This shaft drives one track wheel of a small robot with up to 2 N m, and takes about 415 N across it, 81 mm from the robot's middle plane, when the robot lands off a stair. Along it, measured from that plane, come a 10x19x5 bearing at 36.3 to 41.3 mm, a gear with a 10 mm bore and a 3x3x10 key at 41.3 to 54.3, a 10x22x6 bearing at 57 to 63, a rubber lip seal for 10 mm at 64.5 to 69.5, and a wheel hub with a 10 mm bore from 70.5 to 73.5 and a 7 mm hexagon from there to 84, held by an M4 screw through a 23 mm cap on its outer face. Mud and water reach the outer end, and 100 shafts are made a year.

Bending decides the steel. At the hexagon's root, counted as a 6.95 mm round with the M4 hole, 415 x 7.5 / 29.3 = 106 MPa, and there are sharp corners to allow for. Quenched and tempered 420 stainless yields at 600 MPa, resists the wet and needs no later heat treatment.

I turn it from bar, mill the keyway and hexagon, and grind the bearing seats and the seal's land. A 13 mm collar from 54.3 to 57 mm gives the gear and the outer bearing a shoulder each.

Beyond that bearing the shaft drops to 9.95 mm. The bearing, a press fit on its seat, then passes over the seal's land without scratching it.

The hexagon is 6.95 mm across flats and ends at 83 mm, 1 mm inside the hub's face, so the end screw clamps the hub and not the shaft. The M4 thread is 10.5 mm deep.

The part in CadQuery (millimetres):

```python
"""Drive shaft."""

import math
import cadquery as cq

LEAD = 0.4  # lead-in chamfer of bores, spigots and shaft ends
PITCH = {2: 0.4, 2.5: 0.45, 3: 0.5, 4: 0.7, 5: 0.8}  # ISO 261 coarse threads
TRACK_Y = 81
WHEEL_W = 36
WHEEL_Y = TRACK_Y - WHEEL_W / 2
DISH_OUT = 15
WEB = 12
DISH_IN = WHEEL_W - DISH_OUT - WEB
WEB_Y = WHEEL_Y + DISH_IN + WEB  # outer face of the spokes
HULL_BEARING = (10, 22, 6, 13.8)  # 6900-2RS
CARRIER_BEARING = (10, 19, 5, 12.9)  # 6800-2Z
END_PLAY = 0.3  # in each stack between two bearings, so that screwing it together doesn't load them
HULL_BEARING_Y = 57
LAND_D, LAND_Y = 9.95, HULL_BEARING_Y + HULL_BEARING[2] + 0.5  # a bearing passes clear over the land that the seal runs on
CARRIER_Y = 35
CARRIER_BOSS_H = 6
GEAR_Y = CARRIER_Y + CARRIER_BOSS_H + END_PLAY
GEAR_L = 13
KEY_W = 3
KEY_L = 10
KEY_IN_SHAFT = 1.8
KEY_Y = GEAR_Y + GEAR_L / 2
SHAFT_D = 10
COLLAR_D = 13
HEX, HEX_PLAY, HEX_TIP_D, END_THREAD = 7, 0.05, 7.7, 10.5
HUB_FLANGE = 1.5
HUB_PILOT = 3
HUB_L = HUB_FLANGE + WEB
HUB_Y = WEB_Y - HUB_L
DRIVE_SHAFT_Y = GEAR_Y - CARRIER_BEARING[2]
DRIVE_END_Y = WEB_Y - 1


def turned(points):
    """The outline (r, z) revolved about Z."""
    return cq.Workplane("XZ").polyline(points).close().revolve(360, (0, 0), (0, 1))


def drill_point(d):
    return d / 2 / math.tan(math.radians(70))


def tap_drill_depth(d, depth):
    return depth + 2 * PITCH[d]


def blind_thread(d, depth):
    """A tapped hole that goes down from its mouth, with the tap drill's end."""
    core, floor = d - PITCH[d], -tap_drill_depth(d, depth)
    return turned([(0, 0), (d / 2, 0), (d / 2, -depth), (core / 2, -depth), (core / 2, floor), (0, floor - drill_point(core))])


def hexagon_flats(across_flats):
    """What the mill takes off round a hexagon."""
    across_corners = across_flats / math.cos(math.radians(30))
    return cq.Workplane("XY").circle(across_flats).polygon(6, across_corners).extrude(WEB)


def keyway():
    return (
        cq.Workplane("YZ", origin=(SHAFT_D / 2 - KEY_IN_SHAFT, 0, KEY_Y))
        .slot2D(KEY_L, KEY_W, 90)
        .extrude(KEY_W)
    )


DRIVE_HEX_Y = HUB_Y + HUB_PILOT
COLLAR_Y = GEAR_Y + GEAR_L
COLLAR_CHAMFER = 0.3
TIP_CHAMFER = 0.6
SEAL_LAND = [(SHAFT_D / 2, LAND_Y), (LAND_D / 2, LAND_Y)]
DRIVE_SHAFT_SECTION = [
    (0, DRIVE_SHAFT_Y),
    (SHAFT_D / 2 - LEAD, DRIVE_SHAFT_Y),
    (SHAFT_D / 2, DRIVE_SHAFT_Y + LEAD),
    (SHAFT_D / 2, COLLAR_Y),
    (COLLAR_D / 2 - COLLAR_CHAMFER, COLLAR_Y),
    (COLLAR_D / 2, COLLAR_Y + COLLAR_CHAMFER),
    (COLLAR_D / 2, HULL_BEARING_Y - COLLAR_CHAMFER),
    (COLLAR_D / 2 - COLLAR_CHAMFER, HULL_BEARING_Y),
    (SHAFT_D / 2, HULL_BEARING_Y),
    *SEAL_LAND,
    (LAND_D / 2, DRIVE_HEX_Y - LEAD),
    (LAND_D / 2 - LEAD, DRIVE_HEX_Y),
    (HEX_TIP_D / 2, DRIVE_HEX_Y),
    (HEX_TIP_D / 2, DRIVE_END_Y - TIP_CHAMFER),
    (HEX_TIP_D / 2 - TIP_CHAMFER, DRIVE_END_Y),
    (0, DRIVE_END_Y),
]

result = (
    turned(DRIVE_SHAFT_SECTION)
    .cut(keyway())
    .cut(hexagon_flats(HEX - HEX_PLAY).translate((0, 0, DRIVE_HEX_Y)))
    .cut(blind_thread(4, END_THREAD).translate((0, 0, DRIVE_END_Y)))
)
```
